- We need the far side wall of a winding machine's welded headstock, 40 a year. It guards the drive and carries the electrics.
- Datum: lower corner at the door end (along / up, mm).
- Roof top at 1,150 and spindle wall's outer face at 860 meet it; the floor is 20 thick.
- Electrical box 400 x 510, centred 598 / 703: M8 bolts at 443 and 753 / 543 and 913; 40 mm grommets at 544 and 592 / 493; 16 mm grommet at 415 / 670.
- Lower hatch cover 318 x 258, flush, centred 640 / 270, for brake and chain; it is screwed to two strips welded inside, behind the opening's upright sides.
- Upper cover, outside, centred 560 / 1,050: M6 at ±193 / ±61. It serves sprocket and cables.
- Turning gear lever hub, 32 mm, at 323 / 503; latch lead's 16 mm grommet at 323 / 430.
- Resistor: M5 at 200 / 765 and 1,015.
- M16 floor bolts at 130 and 730 are reached from outside; flaps hang on M6 screws 110 up, and sheet pockets welded inside shut the hand holes off from the drive.
- Holding torque 1,800 N m, shared with a wall 562 mm away.

Most of this wall's design is finding room for its openings around the electrical box.

- **Plate:** 860 x 1,150 x 8 mm S235. A laser cuts all openings in one setting; the wall is then welded in, stress-relieved, tapped and painted.
- **Thickness:** 8 mm gives the box's M8 bolts a thread one diameter long, so no nuts are needed inside.
- **Hatches:** 320 x 260 mm below the box and 360 x 150 mm above it, so both open with the box in place. The lower one leaves 1 mm round its flush cover.
- **Strength:** the torque puts 1,800 / 0.562 = 3.2 kN into the wall. Beside the lower hatch 540 x 8 mm remains, which sees under 1 MPa.
- **Lever:** a 36 mm hole leaves 2 mm round the turning hub.
- **Floor bolts:** two 110 x 70 mm hand holes.
- **Edges:** hatches, hand holes and free outer edges are broken 0.3 mm by hand, because hands reach them.

CAD program (FreeCAD, mm):

```python
"""Rear wall."""

import FreeCAD as App
import Part
from FreeCAD import Vector

SIDES = (-1, 1)
EDGE_BREAK = 0.3  # on cut edges that a hand meets; plates that the tumbler doesn't take are deburred by hand
TAB_T = 25
CHANNEL_H = 100
DECK_T = 10
DECK_Z = TAB_T + CHANNEL_H + DECK_T
WAY_T = 25
WAY_Z = DECK_Z + WAY_T
HEAD_L, HEAD_TOP, HEAD_EDGE_R = 860, 1310, 5
WALL_T = 8
PLATE_T = 20
FLOOR_Z = WAY_Z + PLATE_T
HEAD_BOLT_XS = [HEAD_L / 2 + s * 300 for s in (-1, 1)]
FLAP_PIVOT_Z = 270
HAND_HOLE_W, HAND_HOLE_H = 110, 70
HATCH_X = 640
HATCH_Z = 430
HATCH_W = 320
HATCH_H = 260
HATCH_R = 20
TOP_HATCH_X, TOP_HATCH_Z, TOP_HATCH_W, TOP_HATCH_H = 560, 1210, 360, 150
TOP_COVER_W = TOP_HATCH_W + 50
TOP_COVER_H = TOP_HATCH_H + 20
TOP_COVER_EDGE = 12
TOP_HATCH_SCREWS = [(s * (TOP_COVER_W / 2 - TOP_COVER_EDGE), t * (TOP_COVER_H / 2 - 2 * TOP_COVER_EDGE)) for s in SIDES for t in SIDES]
GEARBOX_X = 310
GEARBOX_Z = 630
SHIFT = 56
WHEEL_X = 48
GROOVE_W = 14
FORK_X = WHEEL_X - GROOVE_W / 2
SHIFT_X = FORK_X - SHIFT / 2
SHIFT_Z = 33
LATCH_SEAT = 53
LATCH_LEAD = 20
LEVER_HUB_D = 32
BOX_X = 598
BOX_Z = 863
PANEL_W = 340
PANEL_H = 400
PANEL_RISE = 25
PANEL_BOLTS = [(s * (PANEL_W / 2 - 15), t * (PANEL_H / 2 - 15)) for s in (-1, 1) for t in (-1, 1)]
CABLE_HOLES, CABLE_HOLE_D, LEAD_HOLE, LEAD_HOLE_D = [(-54, -210), (-6, -210)], 40, (-183, -33), 16
RESISTOR_X = 200
RESISTOR_Z = 1050
RESISTOR_SCREW_DZ = 125


def spread(x, y, points):
    return [(x + u, y + v) for u, v in points]


def drill(places, d):
    return [Part.makeCylinder(d / 2, WALL_T, Vector(x, y, 0)) for x, y in places]


def plate_faces(plate):
    """Its two broad faces, the lower one first."""
    broad = sorted(plate.Faces, key=lambda f: f.Area)[-2:]
    return sorted(broad, key=lambda f: f.CenterOfMass.z)


def cut_outs(plate):
    """The edges of its hatches and hand holes on both sides; round holes are filled by what goes in them."""
    edges = []
    for face in plate_faces(plate):
        outer = face.OuterWire
        for wire in face.Wires:
            if not wire.isSame(outer) and len(wire.Edges) > 1:
                edges += wire.Edges
    return edges


def rounded(w, h, r, places):
    openings = []
    for x, y in places:
        box = Part.makeBox(w, h, WALL_T, Vector(x - w / 2, y - h / 2, 0))
        corners = [e for e in box.Edges if abs(e.CenterOfMass.z - WALL_T / 2) < 0.01]
        openings.append(box.makeFillet(r, corners))
    return openings


def side_wall():
    """x runs from the door end, y up from the workshop floor, so the brief's datum lies at y = 160; z = 0 is the outer face. The outer edges at roof and spindle wall are rounded after welding."""
    plate = Part.makeBox(HEAD_L, HEAD_TOP - WAY_Z, WALL_T, Vector(0, WAY_Z, 0))
    outer = [e for e in plate.Edges if e.CenterOfMass.z < 1]
    spindle_edge = max(outer, key=lambda e: e.CenterOfMass.x)
    roof_edge = max(outer, key=lambda e: e.CenterOfMass.y)
    plate = plate.makeFillet(HEAD_EDGE_R, [spindle_edge, roof_edge])
    hand_holes = [(x, FLOOR_Z + HAND_HOLE_H / 2 + 2) for x in HEAD_BOLT_XS]
    holes = rounded(HAND_HOLE_W, HAND_HOLE_H, 10, hand_holes)
    holes += drill([(x, FLAP_PIVOT_Z) for x in HEAD_BOLT_XS], 6)
    return plate.cut(holes)


def rear_wall_blank():
    # Two service hatches, and holes for the electrical box, its cables, the resistor, the gear lever and its latch's lead
    holes = rounded(HATCH_W, HATCH_H, HATCH_R, [(HATCH_X, HATCH_Z)])
    holes += rounded(TOP_HATCH_W, TOP_HATCH_H, HATCH_R, [(TOP_HATCH_X, TOP_HATCH_Z)])
    holes += drill(spread(TOP_HATCH_X, TOP_HATCH_Z, TOP_HATCH_SCREWS), 6)
    holes += drill(spread(BOX_X, BOX_Z + PANEL_RISE, PANEL_BOLTS), 8)
    holes += drill(spread(BOX_X, BOX_Z, CABLE_HOLES), CABLE_HOLE_D)
    holes += drill(spread(BOX_X, BOX_Z, [LEAD_HOLE]), LEAD_HOLE_D)
    holes += drill([(RESISTOR_X, RESISTOR_Z + s * RESISTOR_SCREW_DZ) for s in (-1, 1)], 5)
    holes += drill([(GEARBOX_X + SHIFT_X, GEARBOX_Z + SHIFT_Z)], LEVER_HUB_D + 4)
    holes += drill([(GEARBOX_X + SHIFT_X, GEARBOX_Z + SHIFT_Z - LATCH_SEAT - LATCH_LEAD)], LEAD_HOLE_D)
    return side_wall().cut(holes).Solids[0]


wall = rear_wall_blank()
rim = plate_faces(wall)[0].OuterWire.Edges
free = [min(rim, key=lambda e: e.CenterOfMass.x), min(rim, key=lambda e: e.CenterOfMass.y)]  # at the door and along the foot
result = wall.makeChamfer(EDGE_BREAK, free + cut_outs(wall))
Part.show(result)
```
